- Holds one end of an excavator's hitch pin in a bucket's ear, and locks the pin against sliding and turning.
- Ear: 12 mm structural steel, with a 40.4 mm hole in a lobe of at least 30 mm radius. The boss is welded to its outer face with a 6 mm fillet.
- The excavator's arm fills the space inside the ear to within 0.5 mm, so nothing may stand proud there.
- Pin: 25 mm f7. Its other end runs in a second boss beyond the arm, and the two bores must be in line after welding.
- An M8 bolt crosses boss and pin 28 mm outward from the ear's inner face.
- Worst load: 29 kN across the pin, with no yield at 1.5 times. The pin must not wear the bore by turning in it.
- Two per bucket, 3,000 a year.

A shoulder solves the fit at the arm. The 40 mm spigot is 12 mm long, like the ear is thick, so when the shoulder meets the outer face the end lies flush inside.

The body is 43 mm across. That leaves at least 8.5 mm of lobe round it for the 6 mm fillet, and a wall of 9 mm round the pin. The length of 37 mm puts the 9 mm cross hole, 28 mm from the inner end, 4.5 mm clear of the outer end. Even without the band that this hole weakens, and without the chamfers, the pin bears on 25 × 26 mm: 29,000 / 650 = 45 MPa.

The material is S355, which welds readily, turned from tube. The bore goes in with 1 mm a side to spare. After welding, both bores of a pin are drilled and reamed in one pass to 25.03 mm, which gives at least 0.05 mm of play. The ends have 1 mm chamfers, which lead the pin in.

The part in FreeCAD (millimetres):

```python
"""Long boss."""

import FreeCAD as App
import Part
from FreeCAD import Vector

EAR_T = 12
BOSS_D = 43
BOSS_CHAMFER = 1
SPIGOT_D = 40  # the boss's shoulder stops it flush with the ear's inner face; it lies under the weld
PIN_BORE = 25.03  # reamed in line after welding; 0.05 to 0.09 of play on the pin
LONG_BOSS_L = 37
CROSS_HOLE, CROSS_HOLE_AT = 9, 28  # for the machine's M8 retaining bolt

spigot = Part.makeCylinder(SPIGOT_D / 2, EAR_T)
boss = Part.makeCylinder(BOSS_D / 2, LONG_BOSS_L - EAR_T, Vector(0, 0, EAR_T))
bore = Part.makeCylinder(PIN_BORE / 2, LONG_BOSS_L)
boss = spigot.fuse(boss).cut(bore)

end_edges = [
    e for e in boss.Edges
    if min(abs(e.CenterOfMass.z), abs(e.CenterOfMass.z - LONG_BOSS_L)) < 1e-4
]
boss = boss.makeChamfer(BOSS_CHAMFER, end_edges)

cross_hole = Part.makeCylinder(
    CROSS_HOLE / 2, 2 * BOSS_D, Vector(-BOSS_D, 0, CROSS_HOLE_AT), Vector(1, 0, 0)
)

result = boss.cut(cross_hole)
Part.show(result)
```
